A freeze dryer's door hangs on two bought hinges, 216 mm apart, and each needs something firm to bolt to: 600 pieces a year. Per hinge, z is from its middle, y back from the cabinet's front, x from the cabinet's centre.

The hinge's arm passes back through a slot in the chamber's frame, x 211 to 225, z ±34. The frame is 6 mm stainless 304, rear face at y 7.5. The arm's flat inner face is at x 212.2 and ends at y 40. Three slots in it, at y 30, z -20, 0 and 20, take M5 screws from the right and allow for adjustment. The chamber's wall is at x 198.

The door weighs 6 kg, centred 231 mm from the pin. If someone leans on its far edge with 100 N, 454 mm out, each pin (y -14) sees 273 N sideways. The hinge floats, so vacuum adds nothing. Some damp reaches this spot.

All this needs is a flat plate on edge, welded to the back of the frame, with its face against the hinge's arm. It is 6 mm stainless 304, the frame's own material, so it can be welded there and passivated with the chamber.

The plate is 88 mm high, 20 mm more than the frame's slot, so 10 mm at each end stands wholly on metal; between them it overhangs the slot by 1.2 mm. It reaches back to y = 42, just past the arm.

Bending is worst at the screws. The pin lies 44 mm in front of them, so 273 x 44 = 12 N m, and over (88 - 15) x 6² / 6 = 438 mm³ that is 27 MPa. Thickness is set by the threads instead. Behind the plate only 8 mm remain to the chamber's wall, too little to hold nuts with a spanner, so the three holes are tapped M5. In 6 mm they have more than seven turns.

The holes are round, because the arm's slots provide the adjustment.

The part in CadQuery (millimetres):

```python
"""Hinge bracket. y and z are the brief's; x = 0 is the plate's inner face, 206.2 mm right of the cabinet's centre."""

import cadquery as cq

SHEET = 1.5
PLATE = 6
HINGE_ARM = 64
ARM_SCREWS = (-20, 0, 20)
ARM_Y = 30

result = (
    cq.Workplane("YZ")
    .moveTo(SHEET + PLATE, -HINGE_ARM / 2 - 12)
    .lineTo(ARM_Y + 12, -HINGE_ARM / 2 - 12)
    .lineTo(ARM_Y + 12, HINGE_ARM / 2 + 12)
    .lineTo(SHEET + PLATE, HINGE_ARM / 2 + 12)
    .close()
    .extrude(PLATE)
    .cut(
        cq.Workplane("YZ")
        .pushPoints([(ARM_Y, z) for z in ARM_SCREWS])
        .circle(5 / 2)  # tapped M5
        .extrude(PLATE)
    )
)
```
